The armour on a toy tank's sloping nose ends at the top in a step. This piece should close that step with a smooth fall.

Datum: the middle of a 16 x 16 mm area on the nose's face; +x points up the nose.
- A plate 3.2 mm thick covers the half at −x, up to x = −0.1 mm. It has two studs at (−4, ±4) mm, 4.82 mm across and 1.7 mm high.
- The half at +x has no plate and is mostly open underneath. Only a beam runs under its outboard 3.8 mm, with its edge 0.2 mm below the face.
- The next armour piece ends at x = −8.1 mm with its edge 6.2 mm above the face. The surface should carry on from there and run out low at +x.
- Held by the two studs alone, put on and taken off by a child.
- 100,000 a year.

Two levels underneath and one curve on top describe it. The underside steps: the high half sits on the plate at 3.2 mm, and the low half comes down level with the face, just clear of the beam, leaving 0.1 to 0.2 mm beside the plate so that the studs, not the step, set the position.

The top starts at 6.5 mm, just above its neighbour's edge, and falls in one arc to a 1 mm lip. It is 15.8 mm square.

Both seats are rounded squares, 1.8 mm deep, which is enough for a 1.7 mm stud and leaves 0.8 mm of skin at the thinnest place under the curve. The low half would be a thick lump, so a pocket 2.2 mm deep is cored from below and leaves about 1.2 mm at its thinnest.

It is moulded in ABS. The parting steps up under the high half, so one straight pull frees both levels.

The part in build123d (millimetres):

```python
"""Curved slope. 2 by 2, falling toward +x; its high half stands on a plate."""

import functools
import math
from build123d import *

PITCH = 8
HALF = PITCH / 2
SEAM = 0.1  # each element stays this far inside its grid cell
HOLE = 4.8
STUD_HIGH = 1.7
SOCKET_DEEP = 2
SEAT_CORNER = 2.1  # a seat is a rounded square that touches its stud only along the middle of each flat, and holds it with about 6 N
PLATE = 3.2
BAR = 3.2
DRAFT = 1
UP = (Align.CENTER, Align.CENTER, Align.MIN)


def lean(depth, degrees=DRAFT):
    """How far a drafted wall of that depth leans."""
    return depth * math.tan(math.radians(degrees))


def turned(*points):
    """A body of revolution about z through (radius, z) points."""
    with BuildPart() as part:
        with BuildSketch(Plane.XZ):
            Polygon(*points, align=None)
        revolve(axis=Axis.Z)
    return part.part


@functools.cache
def stud_socket(deep=SOCKET_DEEP, flats=4):
    """A seat for a stud, from z = 0 up; a deep one narrows beyond the stud."""
    with BuildPart() as part:
        with BuildSketch() as seat:
            RegularPolygon(HOLE / 2, flats, major_radius=False, rotation=45 * (flats == 4))
            fillet(seat.vertices(), SEAT_CORNER)
        extrude(amount=min(deep, SOCKET_DEEP))
        if deep > SOCKET_DEEP:
            add(turned((0, 0), (HOLE / 2 - 0.05, 0), (HOLE / 2 - 0.05 - lean(deep), deep), (0, deep)))
    return part.part


def row(count):
    """Places on the grid along x, centred."""
    return [(PITCH * (k - (count - 1) / 2), 0) for k in range(count)]


high = 6.6
with BuildPart() as part:
    with BuildSketch():
        Rectangle(2 * PITCH - 2 * SEAM, 2 * PITCH - 2 * SEAM)
    extrude(amount=high, taper=DRAFT)
    with BuildSketch(Plane.XZ):
        with BuildLine():
            ThreePointArc((-PITCH, high - SEAM), (0, high - 1.2), (PITCH, 1))
            Polyline((PITCH, 1), (PITCH, 0), (SEAM, 0), (0, PLATE), (-PITCH, PLATE), (-PITCH, high - SEAM))
        make_face()
    extrude(amount=PITCH, both=True, mode=Mode.INTERSECT)
    with Locations(*((-HALF, y, PLATE) for y, _ in row(2))):
        add(stud_socket(STUD_HIGH + SEAM), mode=Mode.SUBTRACT)
    with Locations((2.9, 0, 0)):
        Box(2.8, 2 * PITCH - BAR, 2.2, align=UP, mode=Mode.SUBTRACT)

result = part.part
```
